- Clamps the outer ring of a motor's rear ball bearing into its bracket, so that the bearing takes thrust both ways.
- Datum: the bearing's front face, which stands 0.2 mm proud of the bracket's boss.
- Bearing: 19.05 mm outside with 0.3 mm edge chamfers. Its shield is 16 mm across and must not be touched.
- A turning shaft collar, 9.6 mm across, passes through the middle.
- Bracket: three M2.5 threads at radius 12.8, 120° apart, the first at 70° from the right. Screw heads are 5 mm across and 2.1 mm high.
- Room: a 33 mm circle, and 4.5 mm from the bearing to the turning rotor's flat face, heads included. Pegs on that face, between radius 8.8 and 10.2, stand 0.25 mm nearer.
- Pull on the shaft: 50 N. Up to 90 °C, dry.
- 20,000 a year.

A flat ring does this job, pierced and blanked from galvanised strip, so it needs no later plating.

The bore is 16.4 mm. It clears the shield by 0.2 mm a side and still covers about 1 mm of the ring's flat face all round. The outside is 32 mm: it leaves 1.75 mm of metal beyond the 2.9 mm screw holes and stays inside the 33 mm circle.

Thickness is set by room and by bending. At 1.5 mm, plate and screw heads take 3.6 of the 4.5 mm, so 0.9 mm is left before the rotor's face. Its pegs turn just inside the heads, whose inner edges lie at radius 10.3, and endways 0.65 mm is left to them. Each screw carries a third of the 50 N, about 17 N, on a lever of 3.6 mm. If only a strip as wide as the screw head worked, that would give 32 MPa. Tightening the screws bends the plate more, so their torque is to be tested.

Because the bearing stands proud, a plain flat plate presses on it without any formed step.

The part in FreeCAD (millimetres):

```python
"""Bearing retainer."""

import math
import FreeCAD as App
import Part
from FreeCAD import Vector

RETAINER_D = 32
RETAINER_BORE = 16.4
RETAINER_T = 1.5
ENCODER_TURN = -20
SCREW_HOLE_D = 2.9
BASE_SCREW_R = 12.8
BASE_SCREW_ANGLES = (90, 210, 330)


def polar(radius, degrees):
    return radius * math.cos(math.radians(degrees)), radius * math.sin(math.radians(degrees))


REAR_SCREW_SPOTS = [polar(BASE_SCREW_R, angle + ENCODER_TURN) for angle in BASE_SCREW_ANGLES]

retainer = Part.makeCylinder(RETAINER_D / 2, RETAINER_T)
holes = [Part.makeCylinder(RETAINER_BORE / 2, RETAINER_T + 2, Vector(0, 0, -1))]
for x, y in REAR_SCREW_SPOTS:
    holes.append(Part.makeCylinder(SCREW_HOLE_D / 2, RETAINER_T + 2, Vector(x, y, -1)))

result = retainer.cut(holes)
Part.show(result)
```
